This is the link that carries the black panel in a slim bracelet. It hinges at both ends on neighbouring forks.

Datum: the plane of the two pin axes, midway between them.
- Pins: 1.0 mm diameter, at 5.6 mm each way along the band. The link must turn freely on them.
- Forks: 4.0 mm wide, with a floor 1.4 mm beyond the pin. Their arms fill the rest of the 7.3 mm band and are round about the pin at 1.1 mm radius.
- Side play in the fork: 0.2 to 0.4 mm.
- Swing: at least 90° toward the wrist.
- Panel: poured black resin, barrel-shaped, 7.2 mm long and 5.5 mm wide. It starts 0.8 mm above the datum and is domed to 2.2 mm, with radii of 11 mm along and 25 mm across. It is polished level with the metal round it.
- The neighbours' backs lie 1.1 mm below the datum.
- Pull: 50 N. Worn on skin, with sweat and washing.
- 240,000 a year.

The shape is too rich to mill 240,000 times a year, so the link is moulded from 316L powder, which also suits skin and sweat. Its back is flat, 1.1 mm below the pins, to stand on in the furnace and to match the neighbours.

Each tongue is 3.7 mm wide, which leaves 0.3 mm of side play. Its bore is drilled to 1.1 mm in a jig, for 0.1 mm of running play. The metal beside the bore is 0.55 mm thick, and 50 N over 2 x 0.55 x 3.7 mm² is only about 12 MPa.

The body is 8.6 mm long, so its shoulders stop 1.3 mm from the pins and clear the round arms by 0.2 mm.

A raised bezel, 9.2 x 7.1 mm, surrounds the blind pocket. That gives the resin a rim of 0.8 mm at the sides and 1.0 mm at the ends, before the outer edge is rounded by 0.5 mm. The bezel's ends swell out only over the tongues, where no arm passes.

The model, in FreeCAD:

```python
"""Main link."""

import math

import FreeCAD as App
import Part
from FreeCAD import Vector

WIDTH = 7.3
EYE_R = 1.1  # tongues and arms are round about their pins
EDGE_R = 0.3
EDGE_BREAK = 0.2  # a chamfer on tongues and forks, which tumbling rounds
TONGUE_W = 3.7
TONGUE_BORE = 1.1
LINK_SPAN = 11.2  # pin to pin
BODY_L, BODY_RISE, SHOULDER_R = 8.6, 0.35, 0.6
SHOULDER_TOP = 1.0  # height
CROWN = 2.2  # height
DOME_ALONG_R, DOME_ACROSS_R = 11, 25
BEZEL = dict(width=7.1, length=9.2, corner=(3.2, 3.7), radius=1.8)
BEZEL_R = 0.5
INLAY = dict(width=5.5, length=7.2, corner=(2.5, 3.2), radius=0.5)
POCKET_FLOOR = 0.8


def barrel(width, length, corner, radius):
    """An outline of four arcs with rounded corners."""
    x, y = corner
    side_rise, end_rise = width / 2 - x, length / 2 - y
    side_r = (side_rise**2 + y**2) / (2 * side_rise)
    end_r = (end_rise**2 + x**2) / (2 * end_rise)
    side_centre = Vector(width / 2 - side_r, 0, 0)
    end_centre = Vector(0, length / 2 - end_r, 0)

    # the corner arc touches the side arc at p and the end arc at q
    line = end_centre - side_centre
    span = line.Length
    along = ((side_r - radius) ** 2 - (end_r - radius) ** 2 + span**2) / (2 * span)
    off = math.sqrt((side_r - radius) ** 2 - along**2)
    centre = side_centre + line * (along / span) + Vector(-line.y, line.x, 0) * (off / span)
    p = side_centre + (centre - side_centre) * (side_r / (side_r - radius))
    q = end_centre + (centre - end_centre) * (end_r / (end_r - radius))
    m = centre + (p + q - centre * 2).normalize() * radius

    points = [
        Vector(px, py, 0)
        for px, py in (
            (p.x, -p.y), (width / 2, 0), (p.x, p.y), (m.x, m.y),
            (q.x, q.y), (0, length / 2), (-q.x, q.y), (-m.x, m.y),
            (-p.x, p.y), (-width / 2, 0), (-p.x, -p.y), (-m.x, -m.y),
            (-q.x, -q.y), (0, -length / 2), (q.x, -q.y), (m.x, -m.y),
            (p.x, -p.y),
        )
    ]
    arcs = [Part.Arc(*points[i:i + 3]).toShape() for i in range(0, 16, 2)]
    return Part.Face(Part.Wire(arcs))


def domed(outline):
    """An outline raised from a flat floor to the dome that bezel and inlay share."""
    ring_r = DOME_ACROSS_R - DOME_ALONG_R
    z = CROWN - DOME_ACROSS_R
    start, end = Vector(ring_r, -DOME_ALONG_R, z), Vector(ring_r, DOME_ALONG_R, z)
    profile = Part.Wire([
        Part.Arc(start, Vector(DOME_ACROSS_R, 0, z), end).toShape(),
        Part.LineSegment(end, start).toShape(),
    ])
    dome = Part.Face(profile).revolve(Vector(0, 0, z), Vector(0, 1, 0), 360)
    return barrel(**outline).extrude(Vector(0, 0, 2 * CROWN)).common(dome)


def arched(start, end, start_top, end_top, rise):
    """A side view with a flat back and an arched front."""
    x = -WIDTH / 2
    first, last = Vector(x, start, start_top), Vector(x, end, end_top)
    middle = Vector(x, (start + end) / 2, (start_top + end_top) / 2 + rise)
    back = Part.makePolygon([first, Vector(x, start, -EYE_R), Vector(x, end, -EYE_R), last])
    front = Part.Arc(last, middle, first).toShape()
    return Part.Face(Part.Wire(back.Edges + [front]))


def flank_edges(solid):
    """The edges round both flanks."""
    return [e for e in solid.Edges if e.BoundBox.XLength < 1]


def across(side, radius):
    """A side view drawn across the band, with its corners and the edges of both flanks rounded."""
    solid = side.extrude(Vector(WIDTH, 0, 0))
    corners = [e for e in solid.Edges if e.BoundBox.XLength > WIDTH / 2]
    solid = solid.makeFillet(radius, corners)
    return solid.makeFillet(EDGE_R, flank_edges(solid))


body = across(
    arched(-BODY_L / 2, BODY_L / 2, SHOULDER_TOP, SHOULDER_TOP, BODY_RISE), SHOULDER_R
)

x, y = -TONGUE_W / 2, LINK_SPAN / 2
slot = Part.Wire([
    Part.LineSegment(Vector(x, -y, -EYE_R), Vector(x, y, -EYE_R)).toShape(),
    Part.Arc(Vector(x, y, -EYE_R), Vector(x, y + EYE_R, 0), Vector(x, y, EYE_R)).toShape(),
    Part.LineSegment(Vector(x, y, EYE_R), Vector(x, -y, EYE_R)).toShape(),
    Part.Arc(Vector(x, -y, EYE_R), Vector(x, -y - EYE_R, 0), Vector(x, -y, -EYE_R)).toShape(),
])
tongues = Part.Face(slot).extrude(Vector(TONGUE_W, 0, 0))
tongues = tongues.makeChamfer(EDGE_BREAK, flank_edges(tongues))

bezel = domed(BEZEL)
top = max(bezel.Faces, key=lambda f: f.CenterOfMass.z)
bezel = bezel.makeFillet(BEZEL_R, top.Edges)

pocket = barrel(**INLAY).extrude(Vector(0, 0, CROWN)).translated(Vector(0, 0, POCKET_FLOOR))
bores = [
    Part.makeCylinder(TONGUE_BORE / 2, WIDTH, Vector(-WIDTH / 2, pin, 0), Vector(1, 0, 0))
    for pin in (-LINK_SPAN / 2, LINK_SPAN / 2)
]

result = body.fuse(tongues).fuse(bezel).removeSplitter()
result = result.cut(pocket).cut(bores[0]).cut(bores[1]).removeSplitter()
Part.show(result)
```
